Two packs of battery plates stand in a case that widens upward. This part keeps them apart and fills what they leave over, without squeezing them. Datum: centre of the stack's base.

- Packs: each 94 mm wide, 14.6 mm thick and 206 mm high. They should lie parallel to the case's broad walls, with about 0.5 mm of play there.
- Case, inside: 98.0 × 34.3 mm at the base, every wall leaning out 0.5°. A 0.2 mm film and thin tape lie between stack and broad walls.
- Above: a cover piece with a central slot, 8.4 × 2.4 mm and 3.5 mm deep, must be located and kept 0.4 mm off the packs.
- Electrolyte poured in from above must reach the bottom.
- Carbonate electrolyte, −20 to 55 °C; must insulate.
- Quantity: 100,000 a year.

The leftover space is a wedge between the packs and a narrow strip at each side, so the part is an H in plan: a web with cheeks. Polypropylene insulates and withstands the electrolyte, and injection moulding suits the tapers. The mould parts through the middle of the web.

At the base, 3.6 mm between the packs leaves about 0.5 mm of play a face. Each pack leans 0.5°, so the web grows to 7.2 mm at the top. Solid, that would sink and waste plastic. Nineteen flutes a side, 3 mm wide at 5 mm pitch, core it to a 2 mm sheet and carry electrolyte down.

The cheeks are 1.3 mm thick at the web's foot and 3.1 mm at its top. They bring the width to 97.2 mm at the base, 0.4 mm a side inside the case.

The bed between the cheeks is 94.6 mm wide at the web, which leaves the pack 0.3 mm a side. At 94.0 mm, the pack's own width, a part moulded slightly narrow would squeeze the pack. The play is taken from the cheeks, which at the base thin to 1.0 mm at their free edges.

The part is 206.6 mm tall, which keeps the cover piece off the packs, and an 8 × 2 × 5 mm tenon enters its slot. The lean lifts the packs' inner edges 0.13 mm, so a part 206.4 mm tall would leave a gap of only 0.28 mm there, not the 0.4 mm needed; this one leaves 0.48 mm. The cover piece sits 0.2 mm higher for it, which the 2 mm crush pips on its legs take up under the lid.

CAD program (CadQuery, mm):

```python
"""Spacer. Fills the case's draft both ways: the web between the packs, the cheeks beside them. Nothing is preloaded."""

from math import radians, tan
import cadquery as cq

HEIGHT = 266
DRAFT = 0.5
LOOSE = 0.4
LEAN_ROOM = 0.2  # the lean lifts the packs' inner edges 0.13
PAIRS, POS_T, NEG_T, FILM_T = 40, 0.18, 0.12, 0.03
POS_H = 200
OVERHANG = 1.5
STACK_W = 94
BED_PLAY = 0.3  # a side
SPACER_T, WEB_T, CHEEK_T, FLUTES, FLUTE_W, FLUTE_PITCH, TENON_W, TENON_H = 3.6, 2, 1.6, 19, 3, 5, 8, 5
NEG_H = POS_H + 2 * OVERHANG
PLATE_PITCH = POS_T + NEG_T + 2 * FILM_T
PACK_T = PAIRS * PLATE_PITCH + NEG_T + 2 * FILM_T
STACK_T = SPACER_T + 2 * PACK_T
STACK_H = NEG_H + 2 * OVERHANG
SPACER_W = STACK_W + 2 * CHEEK_T
SPACER_H = STACK_H + LOOSE + LEAN_ROOM


def slope(angle):
    return tan(radians(angle))


# leans out with the case's wall; y = 0 is the pack's outer face
PACK = cq.Plane(origin=(0, -STACK_T / 2, 0), xDir=(1, 0, 0), normal=(0, -slope(DRAFT), 1))

foot = SPACER_W / 2
head = foot + SPACER_H * slope(DRAFT)
part = (
    cq.Workplane("XZ")
    .polyline([(-foot, 0), (foot, 0), (head, SPACER_H), (-head, SPACER_H)])
    .close()
    .extrude(STACK_T, taper=DRAFT)
)
outside = cq.Workplane(PACK).center(0, -STACK_T).rect(2 * SPACER_W, 2 * STACK_T).extrude(HEIGHT, both=True)
part = part.cut(outside)

# the pack's bed
inner = STACK_W / 2 + BED_PLAY
outer = inner + PACK_T * slope(DRAFT)
bed = (
    cq.Workplane(PACK)
    .polyline([(-outer, 0), (outer, 0), (inner, PACK_T), (-inner, PACK_T)])
    .close()
    .extrude(HEIGHT, both=True)
)
part = part.cut(bed)

# flutes core the web and lead the electrolyte down
floor = FLUTE_W / 2
mouth = floor + PACK_T * slope(2)
flute = (
    cq.Workplane("XY")
    .polyline([
        (-mouth, -WEB_T / 2 - PACK_T),
        (mouth, -WEB_T / 2 - PACK_T),
        (floor, -WEB_T / 2),
        (-floor, -WEB_T / 2),
    ])
    .close()
    .extrude(HEIGHT, both=True)
)
flutes = (
    cq.Workplane("XY")
    .rarray(FLUTE_PITCH, 1, FLUTES, 1)
    .eachpoint(lambda loc: flute.val().moved(loc))
)
part = part.cut(flutes).mirror("XZ", union=True)

# locates the cover piece
tenon = cq.Workplane("XY", origin=(0, 0, SPACER_H)).box(TENON_W, WEB_T, 2 * TENON_H)
result = part.union(tenon)
```
